- Carries the ball joint of a levelling rod on an aluminium wrist housing that can be reached only from the rod's side.
- Datum: the housing's boss face. The boss has a Ø30 H7 hole, 26 deep, with an M12 thread going on from its floor.
- Ball: bore 30, 37 wide, its middle 22 mm out from the face.
- A Ø38 × 6 plate lies on the ball's outer side.
- Load: 4.8 kN across the ball's middle, in both directions.
- Ball and pin must sit without play, and come apart with one hex key.
- 300 a year.

Everything has to be fixed from one side, so the pin is hollow. A long M12 screw goes through the plate and the pin into the boss, and clamps ball, collar and boss in one pull.

The ball's inner face stands 22 − 18.5 = 3.5 mm off the boss. A collar of Ø38 × 3.5 fills that gap, and spreads the clamping force on the aluminium. On both sides of it the pin is Ø29.98: 25 mm go into the boss, and 36 mm into the ball. It ends 1 mm short of the ball's face, so the plate presses on the ball.

At the boss face the bending is 4,800 × 22 = 106 N m. With the Ø13.5 bore the section modulus is 2,540 mm³, which gives 42 MPa. That is light for 42CrMo4. The pin is turned from bar in two chuckings.

The model, in CadQuery:

```python
"""Horn pin."""

import cadquery as cq

UPPER_ROD_OUT = 125
LEAD_IN = 0.5
CLEAR = {3: 3.4, 4: 4.5, 5: 5.5, 6: 6.6, 8: 9, 10: 11, 12: 13.5, 16: 17.5}

PIN_D = 30
PIN_SEAT = 25
BALL_WIDE = 37
END_PLATE = (38, 6)


def stud(face, rod):
    """A hollow pin with a collar, drawn against its boss by the screw that clamps the ball."""
    collar = rod - BALL_WIDE / 2 - face
    top = collar + BALL_WIDE - 1
    plate = (
        cq.Workplane("XY")
        .circle(END_PLATE[0] / 2)
        .extrude(collar)
        .edges("%CIRCLE")
        .chamfer(LEAD_IN)
    )
    return (
        cq.Workplane("XY", origin=(0, 0, -PIN_SEAT))
        .circle((PIN_D - 0.02) / 2)
        .extrude(PIN_SEAT + top)
        .union(plate)
        .faces(">Z")
        .workplane()
        .hole(CLEAR[12])
        .faces("<Z or >Z")
        .edges()
        .chamfer(LEAD_IN)
    )


HORN_BOSS = (42, 103)

result = stud(HORN_BOSS[1], UPPER_ROD_OUT)
```
